Left shell of a toy turret's head, 0.25 kg loaded, 100,000 a year; in mm from the pitch pivot at mid-plane, x forward, z up, it meets the right shell with 2.3 cross screws at (−29.8, 46.8), (−39, 7.5), (22, 46), (27, −1), (111.5, 9.3), (68, 10.2), where that shell's bosses end at y = 12, 16.7, 0, 16.7, 0 and 0. A cheek at y = 38 brings a 7 mm trunnion and stop lugs, 4.1 wide and 36° long between the centres of their round ends, at radius 14, centred on 35° and 215°, for −8° to +22°. Inside lie a launcher case out to y = 16.5, with 7.3 holes for the screws' bosses at (−39, 7.5) and (27, −1) and a window at z = 10.5, from x = −14.5 to 8.8, over a return spring that lies out to y = 14.7, its motor's end at (8.9, −4.8), y = 27.4, a spring guide whose 1.6 slot, open at x = −52.5, z = 19.5, must not turn, a hopper with its underside near z = 35, and a 10 mm barrel at z = 19.5 that ends in a glued cap with a 20.9 × 22.5 socket from x = 116.5, centred on z = 15.3; a lid has 3 mm pins at (2.5, 59.1) and a barb at (−24.5, 48), and the motor's leads pass out below the pivot with a 7.9 × 8.5 plug.

The shell is drawn sideways from the mid-plane, so its sunk panels, window and bearing all form without slides. It is ABS with 1.8 mm walls.

A boss round the 7.1 mm trunnion bore gives a bearing 5.2 mm long. The slots beside it are 4.3 mm wide and end the travel on the lugs. The screw posts are blind and take threads from the right, so no screw heads show on this side.

Other inner features hold the contents without extra parts. A post stands 0.25 mm behind the motor, pegs carry the hopper, a 1 mm rib lies in the guide's slot, and a hook catches the lid's barb. The hole for the plug lies low, near the pivot, where the leads move least as the head tilts. A drain in the belly lets out water from the beads. The front end is shaped to enter the cap's socket.

CAD program (CadQuery, mm):

```python
"""Head left."""

import math
import cadquery as cq

HEAD_WALL = 1.8
DRAFT, RIB_DRAFT, SHUT_DRAFT = 1.0, 0.6, 3.2  # the last is for edges along which steel shuts on steel
SMALL_PILOT = 1.8
PITCH_RANGE = (-8, 22)
MODULE = 0.5
PINION_TEETH = 10
WHEEL_TEETH = 36
STAGE = MODULE * (PINION_TEETH + WHEEL_TEETH) / 2
CHEEK_IN = 38
BELLY_R = 27
TRUNNION_D, STOP_R, STOP_D, STOP_ANGLES, STOP_SPAN = 7, 14, 4, (35, 215), 36
BORE_Z = 19.5
HEAD_SCREWS = [(-29.8, 46.8, 12), (-39, 7.5, 16.7), (22, 46, 0), (27, -1, 16.7), (111.5, 9.3, 0), (68, 10.2, 0)]
SHOULDER_Z, WAIST_Z, SHOULDER_Y, WAIST_Y, CAP_STEP = 52, 13.3, 28.3, 36.3, 1.7  # the rear cap stands back from the flanks by its step
REAR_CAP = [(-41, 50.2), (-60.5, 13.8), (-54, -2.7)]  # top, waist and foot of its back
WINDOW_PAD, PAD_Y = [(-11, 48.2), (12.4, 48.2), (26.8, 20), (21, 9), (-11, 9)], (32.6, 37.5)  # its face leans less than the flank
SIDE_PANEL, PANEL_Y = [(-47.3, 10.3), (-26, 10.3), (-29.5, -1), (-43.8, -1)], 34.2
ROOF_TOP = 58.5
LID_Y = 19.5
LID_HINGE = (2.5, 59.1)
LID_PIN_D = 3
LATCH_DEPTH = 10.8
LATCH_W = 13
BARB_W = 3.4
HATCH_X = (-18, 5.6)
CAP_X = 116.5
MUZZLE_X = 131.5
BARREL_D = 10
HOPPER_Z, HOPPER_KNEE, HOPPER_VEE, HOPPER_WALL = 26.8, 19, 8, 1.4
HOPPER_FALL = (PITCH_RANGE[1] + 4, 7)  # of the funnel, which still falls to the throat at full elevation, and of the floor behind it
LEAD_HOLE, BELLY_DRAIN = (-2.6, 7, -20.4, -11.4), (-15, -10)  # the hole passes a JST VH plug, and the drain stays behind the opening that takes the leads down into the hull, at every pitch
LAST_MODULE = 0.6
LAST_TEETH = 32
IDLER_TEETH = 40
SECTOR_AT, TRAIN_ANGLES = (-24, 4), (0, -45, 0)
TRAIN_CENTRES = (LAST_MODULE * (PINION_TEETH + LAST_TEETH) / 2, MODULE * (PINION_TEETH + IDLER_TEETH) / 2, STAGE)
LAUNCHER_LEFT = 16.5
SPRING_SEAT = -47.5
THROAT_X = 32.6
THROAT_D = 9
GUIDE_TAIL = 5
RETURN_SPRING = (-14.5, 8.5, 12.6, 10.5)  # from x, to x, y, z
LEFT = (0, 1, 0)
RIGHT = (0, -1, 0)
AHEAD = (1, 0, 0)


def polar(radius, angle, about=(0, 0)):
    return about[0] + radius * math.cos(math.radians(angle)), about[1] + radius * math.sin(math.radians(angle))


def level(z):
    """Plan view (x, y), built upward."""
    return cq.Plane((0, 0, z), AHEAD, (0, 0, 1))


def side(y):
    """Side view (x, z), built toward the right."""
    return cq.Plane((0, y, 0), AHEAD, RIGHT)


def corners(u0, u1, v0, v1):
    return [(u0, v0), (u1, v0), (u1, v1), (u0, v1)]


def group(*features):
    """Features on one stack, to be joined or cut together."""
    stack = cq.Workplane()
    for feature in features:
        stack.add(feature)
    return stack


def inset(points, by):
    ring = [cq.Vector(p) for p in points]
    hand = math.copysign(1, sum(a.cross(b).z for a, b in zip(ring, ring[1:] + ring[:1])))
    inward = [cq.Vector(a.y - b.y, b.x - a.x, 0).normalized() * hand for a, b in zip(ring, ring[1:] + ring[:1])]
    return [p + (inward[k - 1] + inward[k]) * (by / (1 + inward[k - 1].dot(inward[k]))) for k, p in enumerate(ring)]


def prism(plane, points, depth, angle=0.0, wall=0.0):
    """A polygon, moved in by wall and extruded from its plane, narrowing by the draft angle."""
    ring = inset(points, wall)
    end = inset(ring, depth * math.tan(math.radians(angle)))
    low = [plane.toWorldCoords((p.x, p.y, 0)) for p in ring]
    high = [plane.toWorldCoords((p.x, p.y, depth)) for p in end]
    sides = [list(quad) for quad in zip(low, low[1:] + low[:1], high[1:] + high[:1], high)]
    faces = [cq.Face.makeFromWires(cq.Wire.makePolygon(loop, close=True)) for loop in [low, high, *sides]]
    return cq.Workplane(obj=cq.Solid.makeSolid(cq.Shell.makeShell(faces)))


def slot(plane, a, b, width, depth, angle=0.0):
    a, b = cq.Vector(a), cq.Vector(b)
    middle, run = (a + b) * 0.5, b - a
    turn = math.degrees(math.atan2(run.y, run.x))
    start = cq.Workplane(plane).center(middle.x, middle.y).slot2D(run.Length + width, width, turn)
    if not angle:
        return start.extrude(depth)
    end = width - 2 * depth * math.tan(math.radians(angle))
    return start.workplane(offset=depth).slot2D(run.Length + end, end, turn).loft(ruled=True)


def curved_slot(plane, radius, start, end, width, depth):
    inner, outer, middle = radius - width / 2, radius + width / 2, (start + end) / 2
    return (
        cq.Workplane(plane)
        .moveTo(*polar(inner, start))
        .threePointArc(polar(inner, middle), polar(inner, end))
        .threePointArc(polar(width / 2, end + 90, polar(radius, end)), polar(outer, end))
        .threePointArc(polar(outer, middle), polar(outer, start))
        .threePointArc(polar(width / 2, start - 90, polar(radius, start)), polar(inner, start))
        .close()
        .extrude(depth)
    )


def faceted(plane, points, depth, facets, wall=0.0, angle=DRAFT):
    """A drafted prism, trimmed by facets through three corners each; with wall, the room inside it."""
    feature = prism(plane, points, depth - wall, angle, wall)
    for facet in facets:
        a, b, c = (cq.Vector(p) for p in facet)
        normal = (b - a).cross(c - a)
        normal = normal * math.copysign(1, normal.dot(plane.zDir))
        feature = feature.cut(cq.Workplane(cq.Plane(a, b - a, normal)).workplane(offset=-wall).rect(400, 400).extrude(200))
    return feature


def half_form(profile, width, facets, wall=0.0, angle=DRAFT):
    """The right half of a faceted block."""
    return faceted(side(0), profile, width, [[(x, -w, z) for x, w, z in facet] for facet in facets], wall, angle)


def peg(at, toward, d, length, angle=0.0):
    """A round boss or core pin, d across at its start and narrowing by the draft angle."""
    at, toward = cq.Vector(at), cq.Vector(toward)
    if angle:
        return cq.Workplane(obj=cq.Solid.makeCone(d / 2, d / 2 - length * math.tan(math.radians(angle)), length, at, toward))
    return cq.Workplane(obj=cq.Solid.makeCylinder(d / 2, length, at, toward))


def pilot(at, toward, d, depth):
    """The cored hole for a thread-forming screw, d across where the screw grips."""
    return peg(at, toward, d + 0.08, depth, RIB_DRAFT)


def block(x0, x1, y0, y1, z0, z1):
    return cq.Workplane().box(x1 - x0, y1 - y0, z1 - z0, centered=False).translate((x0, y0, z0))


def screw_post(x, z, meet, reach=40):
    """The left half's boss; its tip centres in the right half's boss."""
    return peg((x, meet - 1.2, z), LEFT, 4.4, reach - meet, -RIB_DRAFT)


def screw_pilot(x, z, meet, depth):
    return pilot((x, meet - 1.3, z), LEFT, SMALL_PILOT, depth)


def bolt_face(x, y, z, d):
    """The two half moons sunk in an imitation slotted bolt head."""
    return peg((x, y, z), RIGHT, d, 3).cut(block(x - d, x + d, y - 4, y + 1, z - 0.55, z + 0.55))


def head_flanks(step=0.0):
    rows = [(SHOULDER_Y - step, SHOULDER_Z), (WAIST_Y - step, WAIST_Z), (WAIST_Y - 1.3 - step, -5.6)]
    return [[(0, *a), (9, *a), (0, *b)] for a, b in zip(rows, rows[1:])]


def head_rear(wall):
    return half_form([(-54.3, WAIST_Z), (-34, SHOULDER_Z + 0.3), (12, SHOULDER_Z + 0.3), (27, 21), (23.5, -5.6), (-48, -5.6)], 40, head_flanks(), wall)


def rear_cap(wall):
    """The bevelled cap on the head's back; it stands in from roof, flanks and foot."""
    top, waist, foot = REAR_CAP
    edge, corner = (waist[0] + 0.5, 28, waist[1]), (waist[0] + 3.6, WAIST_Y - CAP_STEP, WAIST_Z)
    bevels = [[edge, corner, (x + 0.4, y, z)] for (x, z), y in ((top, 22), (foot, 26.4))]
    return half_form([waist, top, (-28, top[1]), (-38, foot[1]), foot], 40, head_flanks(CAP_STEP) + bevels, wall)


def window_pad(wall):
    """The thick, bevelled plate round the window."""
    top, low = PAD_Y
    return faceted(side(-24), WINDOW_PAD, low - 24, [[(0, -top, 47), (9, -top, 47), (0, -low, 19)]], wall, 12)


def side_panel(wall):
    """The pocket low on the flank; with wall, the wall behind it, which runs into its neighbours."""
    return prism(side(wall - PANEL_Y), SIDE_PANEL, 8, -10, -2.2 * wall)


def head_nose(wall):
    flanks = [[(0, 30.3, 40), (9, 30.3, 40), (0, 33.5, 14)], [(0, 33.5, 14), (9, 33.5, 14), (0, 31.5, -15)],
              [(35, 26, 40.8), (51.2, 29.5, 14.5), (46, 33.5, 14.5)], [(51.2, 29.5, 14.5), (27.5, 27.5, -15), (46, 33.5, 14.5)]]
    return half_form([(8, 40.5), (35.6, 41), (52, 14.5), (28, -15.5), (8, -15.5)], 40, flanks, wall)


def barrel_step(x0, x1, width, z0, z1, radius, wall):
    return (
        cq.Workplane("YZ", origin=(x0, 0, (z0 + z1) / 2))
        .rect(width - 2 * wall, z1 - z0 - 2 * wall)
        .extrude(x1 - x0)
        .edges("|X")
        .fillet(radius - wall)
        .intersect(prism(side(0), corners(x0, x1, z0 - 5, z1 + 5), width, DRAFT, wall))
    )


def head_form(wall):
    """The right half of the head; with wall, the room inside it."""
    eaves = [[(0, SHOULDER_Y - 0.1, SHOULDER_Z), (9, SHOULDER_Y - 0.1, SHOULDER_Z), (0, 23.3, ROOF_TOP)], [(0, 0, ROOF_TOP + 0.2), (9, 0, ROOF_TOP + 0.2), (0, 23, ROOF_TOP - 0.1)]]
    roof = half_form([(-33.8, SHOULDER_Z), (-26.2, ROOF_TOP + 1.5), (4.6, ROOF_TOP + 1.5), (12, SHOULDER_Z), (10, 44), (-30, 44)], SHOULDER_Y - 0.1, eaves, wall, 2.4)
    crown = half_form([(5, 48), (25.5, 51.3), (35.4, 41), (35, 25), (5, 25)], 21, [], wall)
    keel = half_form([(-50.5, 3), (-41, -14.5), (22, -14.5), (22, 3)], 31.5, [[(0, 31.5, 0), (9, 31.5, 0), (0, 28.5, -14.5)]], wall)
    belly = peg((0, 0, 0), RIGHT, 2 * (BELLY_R - wall), 27.5 - wall, DRAFT)
    hub = peg((0, -25, 0), RIGHT, 2 * (20 - wall), CHEEK_IN - 25.3 - wall, DRAFT)
    mantlet = half_form([(34, 31.5), (58, 25.8), (58.5, 3.5), (34, 2)], 17.5, [[(42, 17.5, 20), (42, 17.5, 10), (58, 15.5, 10)]], wall)
    chin = half_form([(33, 1.5), (41.3, -2.5), (34.7, -14.2), (24, -10)], 23, [[(41, 21, -2.5), (34.5, 21, -14.2), (39, 23, -1.5)]], wall)
    barrel = [barrel_step(50, 85, 19, 5, 25.6, 8, wall), barrel_step(79, CAP_X - 0.1, 23, 3, 27.6, 9.5, wall), barrel_step(108, CAP_X + 5, 20.6, 4.2, 26.4, 8.3, wall)]
    return (
        head_rear(wall)
        .union(group(rear_cap(wall), window_pad(1.3 * wall), head_nose(wall), roof, crown, keel, belly, hub, mantlet, chin, *barrel))
        .cut(side_panel(wall))
    )


def barrel_way():
    return peg((50, 0, BORE_Z), AHEAD, BARREL_D + 0.1, MUZZLE_X - 50)


def lead_hole():
    return prism(side(CHEEK_IN + 1), corners(*LEAD_HOLE), 15, SHUT_DRAFT, -0.8)


def lid_bearing():
    return peg((LID_HINGE[0], 1 - LID_Y, LID_HINGE[1]), RIGHT, LID_PIN_D + 0.3, 3.5)


def head_openings():
    """The loading hatch, the belly's drain, and the ways of latch, barrel and lid pins; all are open toward the split."""
    x0, x1 = HATCH_X
    back, top, lean = -27.9, ROOF_TOP + 30, (LID_Y + 1) * math.tan(math.radians(SHUT_DRAFT))
    hatch = prism(side(1), [(back - 1, top), (back - 1, ROOF_TOP - 0.3), (x0, ROOF_TOP - 0.3), (x0, 48), (x1 + 1, 48), (x1 + 1, top)], LID_Y + 1, RIB_DRAFT)
    hatch = hatch.intersect(prism(level(45), [(back, 1), (x1, 1), (x1 - lean, -LID_Y), (back + lean, -LID_Y)], 50))
    latch_way = prism(side(1), corners(-26.3, -21.3, ROOF_TOP - 3.5, ROOF_TOP + 5), LATCH_W / 2 + 1.6, RIB_DRAFT)
    drain = prism(side(1), corners(*BELLY_DRAIN, -BELLY_R - 1, 8 - BELLY_R), 2.5, RIB_DRAFT)
    return [hatch, latch_way, drain, barrel_way(), lid_bearing()]


def hopper_height(x, y):
    funnel, floor, vee = (math.tan(math.radians(a)) for a in (*HOPPER_FALL, HOPPER_VEE))
    return HOPPER_Z + max(0, THROAT_X - THROAT_D / 2 - max(x, HOPPER_KNEE)) * funnel + max(0, HOPPER_KNEE - x) * floor + abs(y) * vee


def head_half(room):
    """The right half, whose inner features end within the room."""
    out = side(-20)
    flank_plate = prism(out, [(-36.8, 43), (-5, 43), (-5, -4.4), (-46.8, -4.4), (-52.8, WAIST_Z)], 20, DRAFT).intersect(head_rear(-0.5)).cut(side_panel(0))
    armour = prism(out, [(21.5, 39), (33.5, 39.5), (48.5, 14.5), (28.3, -13.5), (20.5, -13.5), (18.5, -7), (31.8, 14)], 20, 3).intersect(head_nose(-0.8))
    rails = half_form([(x, ROOF_TOP + z) for x, z in ((-26.4, -2), (-26.2, 2.1), (0, 2.1), (1.5, 3.4), (3.8, 3.4), (5, 1), (5, -2))], 23, []).cut(block(-30, 8, 0.01 - LID_Y, 1, 50, 70))
    back_panel = half_form([(-43.8, 47), (-58.4, 19.8), (-56.3, 18.7), (-41.7, 45.9)], 10, [[(-43.8, 7.9, 47), (-41.7, 7.9, 45.9), (-55, 9.7, 26)], [(-58.4, 5.5, 19.8), (-56.3, 5.5, 18.7), (-55, 9.7, 26)]])
    bar_plane = cq.Workplane(cq.Plane((-45.85, 0, -10.15), LEFT, (-6.5, 0, -3.5))).workplane(offset=-5).plane
    bar = half_form([(-47.6, -6.9), (-44.1, -13.4), (-41.2, -11.8), (-44.7, -5.3)], 28, [])
    bar = bar.intersect(slot(bar_plane, (5, 0), (-23.8, 0), 7.5, 6))
    eye = peg((22, 0, 47), AHEAD, 10, 11).intersect(prism(side(0), corners(20, 32.5, 38, 56), 6, 3))
    knob = peg((74.5, 0, 24.6), RIGHT, 5, 3)
    half = head_form(0).union(group(flank_plate, armour, rails, back_panel, bar, eye, knob))
    bolts = [(30.6, 32.6, 7.5, 32.9), (37.1, 23, 6.5, 34.1)]
    half = half.union(group(*[peg((x, -30.5, z), RIGHT, d, y - 30.5 + 0.3, 5) for x, z, d, y in bolts], peg((22, -20, 46), RIGHT, 8.4, 2.8, 5)))

    slot_floor, gill_floor, notch_floor = head_rear(0.2), head_nose(0.1), rear_cap(0.6)
    slots = [slot(out, (x, 19.3), (x + 7.6, 37.6), 4.2, 20).cut(slot_floor) for x in (-44.3, -37.1, -29.9, -22.7)]
    gills = [slot(out, (x - 1.8, z + 1.4), (x + 1.8, z - 1.4), 4, 20).cut(gill_floor) for x, z in ((37.9, 9.5), (34.2, 4.3), (30.5, -0.9), (26.8, -6.1))]
    window = prism(out, [(-7.3, 42.4), (8.9, 42.6), (19, 21.3), (7.8, 20.8), (-5.2, 33.8)], 20).cut(window_pad(0.8))
    wedge = prism(out, [(20, 18.2), (11, 18.8), (16.8, 14.6)], 20).cut(window_pad(0.6))
    pupil = peg((32, 0, 47.3), AHEAD, 6.6, 2).cut(prism(side(0), corners(20, 32.28, 38, 56), 6, 3))  # shallow, so that it strips from the mould
    top, waist, foot = (cq.Vector(x, 0, z) for x, z in REAR_CAP)
    notches = []
    for end, part, w in ((top, 0.85, 19.5), (top, 0.5, 21.3), (top, 0.15, 22.8), (foot, 0.53, 21.8)):
        rise = end - waist
        back = cq.Plane(waist + rise * part, LEFT, rise.cross(cq.Vector(LEFT)) * rise.z)
        floor = cq.Workplane(back).workplane(offset=-1.2).plane
        notches.append(slot(floor, (-w, 0), (-40, 0), 5.6, 6, -20).cut(notch_floor))
    dimples = [peg((x, -8.9, 15.4), RIGHT, 4, 3) for x in (63, 68.7, 74.4)] + [peg((83, -10.9, 15.4), RIGHT, 2.6, 3), peg((53, -15.4, 19.5), RIGHT, 5.5, 4), peg((25.6, -32.4, 15.5), RIGHT, 2.6, 5), peg((-22, -36, 12.5), RIGHT, 3, 3)]
    faces = [bolt_face(x, -y + 0.3, z, d - 2.2) for x, z, d, y in bolts]
    half = half.cut(group(*slots, *gills, window, wedge, pupil, *notches, *dimples, *faces, peg((22, -21.6, 46), RIGHT, 5.4, 3)))
    half = half.cut(group(head_form(HEAD_WALL), *head_openings()))

    # trunnion bearing, barrel saddle, the pegs under the hopper and the rib that keys the spring guide
    pegs = [peg((x, -20, hopper_height(x, 20) - HOPPER_WALL - 1.75), RIGHT, 3, 16, -RIB_DRAFT).intersect(room) for x in (-5, 8)]
    pegs.append(peg((LID_HINGE[0], -LID_Y, LID_HINGE[1]), RIGHT, LID_PIN_D + 2.3, 3.4))
    saddle = prism(side(0), corners(74, 75.4, 6, 24.6), 9, RIB_DRAFT).intersect(barrel_step(50, 85, 19, 5, 25.6, 8, 1))
    guide_key = prism(side(0), corners(-60, SPRING_SEAT - GUIDE_TAIL + 1.4, BORE_Z - 0.5, BORE_Z + 0.5), 36, -RIB_DRAFT).intersect(room)
    half = half.union(group(peg((0, 1 - CHEEK_IN, 0), LEFT, TRUNNION_D + 3.4, 4.5, RIB_DRAFT), *pegs, saddle, guide_key))
    lead = math.degrees(math.asin(0.1 / STOP_R))
    ways = [curved_slot(side(-30), STOP_R, a - STOP_SPAN / 2 - PITCH_RANGE[1] + lead, a + STOP_SPAN / 2 - PITCH_RANGE[0] - lead, STOP_D + 0.3, 10) for a in STOP_ANGLES]
    return half.cut(group(*ways, peg((0, -30, 0), RIGHT, TRUNNION_D + 0.1, 10), barrel_way(), lid_bearing()))


def launcher_axes():
    """Sector, second gear, ratchet gear and motor, in the side view."""
    axes = [SECTOR_AT]
    for centres, angle in zip(TRAIN_CENTRES, TRAIN_ANGLES):
        axes.append(polar(centres, angle, axes[-1]))
    return axes


room = head_form(1)
inside = room.mirror("XZ")
motor = launcher_axes()[3]

shell = head_half(room).mirror("XZ")
post_room = inside.union(block(-60, 120, -2, 1, -12, 52))
shell = shell.union(group(*[screw_post(*s).intersect(post_room) for s in HEAD_SCREWS]))
# fins that bear on the launcher and shut the return spring's window, and a post behind its motor
x0, x1, y, z = RETURN_SPRING
shell = shell.union(prism(side(40), corners(x0 + 1.5, x1 - 4, z - 0.75, z + 0.75), 40 - y - 2.3, RIB_DRAFT).intersect(inside))
shell = shell.union(group(*[prism(side(40), corners(x - 0.6, x + 0.6, z - 5.5, z + 5.5), 40 - meet - 0.01, RIB_DRAFT).intersect(inside) for x, z, meet in HEAD_SCREWS if meet > LAUNCHER_LEFT]))
shell = shell.union(group(peg((motor[0], 27.6, motor[1]), LEFT, 3.6, 9, -RIB_DRAFT), prism(side(25), corners(20, 24, 46, 52), 25, RIB_DRAFT).intersect(inside)))
lip = LID_HINGE[1] - LATCH_DEPTH + 0.2  # the lid's catch reaches across the split
catch = [(-25.8, lip), (-24.1, lip), (-24.5, lip + 1), (-26.3, ROOF_TOP - 3.5), (-26.3, ROOF_TOP - 0.8), (-27.8, ROOF_TOP - 0.8), (-27.8, ROOF_TOP - 3.5)]
catch_room = inside.union(block(-29, -23, -1 - BARB_W / 2, 1, lip - 1, ROOF_TOP - 6))
shell = shell.union(prism(side(30), catch, 31 + BARB_W / 2, RIB_DRAFT, -0.3).intersect(catch_room))
depths = (14, 18, 13, 15, 9, 8.5)
shell = shell.cut(group(*[screw_pilot(*s, depth) for s, depth in zip(HEAD_SCREWS, depths)], lead_hole()))

result = shell
```
